- Ties two legs of a spray drone together and carries one side of its liquid tank.
- Legs: parallel aluminium tubes, 20 mm outside, 1.5 wall, axes 132 apart. Both lean 20° from upright, feet outward, and may be drilled.
- Datum: a leg's axis at the height of this part.
- The tank's level seat beside each leg is 36.1 inward and 4.8 above the datum, with an M5 thread that opens downward.
- The tank is polyethylene, and its size varies by 1%. Its threads are 278 apart across the drone and 132 along it.
- A hard landing puts 210 N on this part, 20 off the middle between the legs: 137 N down on one seat and 73 N on the other. The part must not slip down the legs.
- It is pushed up the legs from below, after the tank is in place.
- Mud, spray and sun.
- 10,000 a year.

One PA6-GF30 moulding replaces two clamps, a beam and two brackets. It is drawn along the legs. Rings 26 across and 25 long take the tubes in 20.2 seats. The beam is slit beside each ring, and a cross screw closes the slit. Clamping alone could slip in a landing, so each ring also has a hole for an insert, whose screw enters the leg.

The beam is a ladder, 13 x 15, with 2.5 mm rails, so its walls cool evenly.

From each ring a level shelf, 4 thick and 22 wide, reaches under the tank. Two 2.5 mm cheeks stiffen it. Where they run into the round ring they are 18 high and see up to 137 N x 28 mm = 3.8 N m, or 14 MPa without counting the shelf.

One percent of 278 is 1.4 mm a side, and of 132 it is 0.7. Slots of 10 x 6.5 would give an M5 screw 2.5 and 0.75 either way if they stood upright. But they are drawn along the legs, 20° off the screw, and through the 4 mm shelf that leaves 2.1 lengthwise, and 1.6 in the round end once the screw is 0.66 off sideways. Slots 9 long would leave only 1.05 there, and a tank that is 1% off would miss by 0.3.

CAD program (FreeCAD, mm):

```python
"""Upper brace. The origin is midway between the legs' axes; z runs up along the legs, 20° from upright, y from leg to leg, and x outward."""

import math
import FreeCAD as App
import Part
from FreeCAD import Vector

DRAFT = 1
RIB_DRAFT = 0.5
CLEAR = {3: 3.4, 4: 4.5}  # clearance holes
SLIT = 1.8  # of every clamp
LEAD_IN = 0.6  # of the tube seats, which are all moulded to size
ARM_Z = 530
HUB_PAD = -30
LEG_D = 20
LEG_Y = 66
SPLAY = 20
LEG_SEAT = LEG_D + 0.2  # moulded to size; every seat is slit, and closes on the leg
TRACK = 576
FOOT_D = 30
SKID_Z = FOOT_D / 2
LEG_SPAN = (ARM_Z + HUB_PAD - SKID_Z) / math.cos(math.radians(SPLAY))
LEG_X = TRACK / 2 - LEG_SPAN * math.sin(math.radians(SPLAY))
RING_D, RING_L, RING_BOSS = 26, 25, 15
UPPER_BRACE_S = 186
BEAM_W, BEAM_H, BEAM_RAIL, BEAM_RUNGS, BEAM_SCREW = 13, 15, 2.5, (-28, -9, 9, 28), 48
HANGER_W, HANGER_T, HANGER_DROP, HANGER_CHEEK = 22, 4, 19, 2.5
HANGER_SLOT = (10, 6.5)  # takes up 1 % of the tank's size, both ways, though it leans 20° from the screw
HANGER_X = 139
HANGER_Z = 330
FAR = 600
X, Y, Z = Vector(1, 0, 0), Vector(0, 1, 0), Vector(0, 0, 1)


def tan(degrees):
    return math.tan(math.radians(degrees))


def rod(a, b, d, d_end=None):
    """A cylinder or cone from point a to point b."""
    way = b - a
    if d_end in (None, d):
        return Part.makeCylinder(d / 2, way.Length, a, way)
    return Part.makeCone(d / 2, d_end / 2, way.Length, a, way)


def pin(a, b, d, draft=RIB_DRAFT):
    """A boss or core pin, d across at a, that tapers toward b."""
    return rod(a, b, d, d - 2 * tan(draft) * (b - a).Length)


def outline(points):
    """A flat face through the points."""
    return Part.Face(Part.makePolygon([*points, points[0]]))


def oblong(x0, x1, y0, y1, z, radius=0.0):
    """A level rectangular wire, with round corners."""
    if not radius:
        return Part.makePolygon([Vector(x, y, z) for x, y in ((x0, y0), (x1, y0), (x1, y1), (x0, y1), (x0, y0))])
    centres = (
        (x1 - radius, y1 - radius, 0),
        (x0 + radius, y1 - radius, 90),
        (x0 + radius, y0 + radius, 180),
        (x1 - radius, y0 + radius, 270),
    )
    arcs = [Part.makeCircle(radius, Vector(x, y, z), Z, angle, angle + 90) for x, y, angle in centres]
    edges = []
    for arc, following in zip(arcs, arcs[1:] + arcs[:1]):
        edges += [arc, Part.makeLine(arc.Vertexes[-1].Point, following.Vertexes[0].Point)]
    return Part.Wire(edges)


def prism(x0, x1, y0, y1, start, end, draft, radius=0.0):
    """A rectangular body from level start to level end, that narrows on the way."""
    inset = tan(draft) * abs(end - start)
    first = oblong(x0, x1, y0, y1, start, radius)
    last = oblong(x0 + inset, x1 - inset, y0 + inset, y1 - inset, end, radius - inset if radius else 0)
    return Part.makeLoft([first, last], True, True)


def slab(points):
    """A body that runs far along y, from (x, z) points."""
    return outline([Vector(x, -FAR, z) for x, z in points]).extrude(Vector(0, 2 * FAR, 0))


SPLAYED = App.Placement(Vector(), App.Rotation(Y, -SPLAY))  # z up a right-hand leg, x outward


def leg_seat(y):
    """A seat for a leg along z: a lead-in at each mouth, and straight between."""
    r, end = LEG_SEAT / 2, RING_L / 2
    points = (
        (0, -end),
        (r + LEAD_IN, -end),
        (r, LEAD_IN - end),
        (r, end - LEAD_IN),
        (r + LEAD_IN, end),
        (0, end),
    )
    seat = outline([Vector(x, 0, z) for x, z in points]).revolve(Vector(), Z, 360)
    return seat.rotated(Vector(), Z, 37).translated(Vector(0, y, 0))


def brace_slits():
    return [prism(-SLIT / 2 - 0.1, SLIT / 2 + 0.1, *sorted((side * (BEAM_SCREW - 8), side * LEG_Y)), -RING_L / 2, RING_L / 2, 0.6) for side in (1, -1)]


def brace_pins(end):
    """The cores along x for the clamp screws and, beside the hangers, for the inserts."""
    pins = [rod(Vector(-BEAM_W / 2, y, 0), Vector(end, y, 0), CLEAR[3]) for y in (BEAM_SCREW, -BEAM_SCREW)]
    return pins + [rod(Vector(LEG_D / 2 - 1, y, 0), Vector(end, y, 0), 4) for y in (LEG_Y, -LEG_Y)]


def hanger_spot():
    """Where the tank stands on a hanger, in the brace's frame."""
    ring = SPLAYED.multVec(Vector(0, 0, -UPPER_BRACE_S)) + Vector(LEG_X, 0, ARM_Z + HUB_PAD)
    return SPLAYED.inverse() * App.Placement(Vector(HANGER_X - ring.x, 0, HANGER_Z - ring.z), App.Rotation())


def slot_face(length, width, x, z):
    r = width / 2
    c = length / 2 - r
    return Part.Face(Part.Wire([
        Part.makeCircle(r, Vector(x + c, 0, z), Z, -90, 90),
        Part.makeLine(Vector(x + c, r, z), Vector(x - c, r, z)),
        Part.makeCircle(r, Vector(x - c, 0, z), Z, 90, 270),
        Part.makeLine(Vector(x - c, -r, z), Vector(x + c, -r, z)),
    ]))


def hanger():
    """A level shelf with a slot and two cheeks, that reaches from a ring under the tank."""
    level = hanger_spot()
    reach = -level.Base.x
    side = slab(((-10, 0), (-7, -HANGER_T - 3), (10, 1 - HANGER_DROP), (35, 1 - HANGER_DROP), (35, 0)))
    shelf = side.transformed(level.toMatrix()).common(prism(-reach - 15, -5, -HANGER_W / 2, HANGER_W / 2, 40, -30, RIB_DRAFT))
    below = Part.makeBox(2 * FAR, 2 * FAR, FAR - HANGER_T, Vector(-FAR, -FAR, -FAR))
    room = prism(-reach - 20, -9, HANGER_CHEEK - HANGER_W / 2, HANGER_W / 2 - HANGER_CHEEK, -30, 40, RIB_DRAFT)
    room = room.common(below.transformed(level.toMatrix()))
    slot_x = level.multVec(Vector(0, 0, -HANGER_T / 2)).x
    slot = slot_face(*HANGER_SLOT, slot_x, -30).extrude(Vector(0, 0, 70))
    return shelf.cut(room).cut(slot)


top, inner = BEAM_H / 2, BEAM_W / 2 - BEAM_RAIL
beam = prism(-BEAM_W / 2, BEAM_W / 2, -LEG_Y, LEG_Y, top, -top, RIB_DRAFT)
lean = RING_L * tan(0.7)
pad_end = slab(((0, -RING_L), (RING_BOSS - lean, -RING_L), (RING_BOSS + lean, RING_L), (0, RING_L)))
for y in (LEG_Y, -LEG_Y):
    for end in (RING_L / 2, -RING_L / 2):
        beam = beam.fuse(pin(Vector(0, y, top), Vector(0, y, end), RING_D, DRAFT))
    beam = beam.fuse(hanger().translated(Vector(0, y, 0)))
    points = ((y - 5, top), (y - 4.5, -2), (y - 2.5, -4.5), (y + 2.5, -4.5), (y + 4.5, -2), (y + 5, top))
    pad = outline([Vector(LEG_D / 2, a, b) for a, b in points]).extrude(X * (RING_D - LEG_D / 2))
    beam = beam.fuse(pad.common(pad_end)).removeSplitter()

ends = (6 - BEAM_SCREW, *BEAM_RUNGS, BEAM_SCREW - 6)
for a, b in zip(ends, ends[1:]):
    beam = beam.cut(prism(-inner, inner, a + 1, b - 1, -top, top, RIB_DRAFT, 1))
for y in (LEG_Y, -LEG_Y):
    beam = beam.cut(leg_seat(y))
for core in brace_slits() + brace_pins(RING_D):
    beam = beam.cut(core)

result = beam.removeSplitter()
Part.show(result)
```
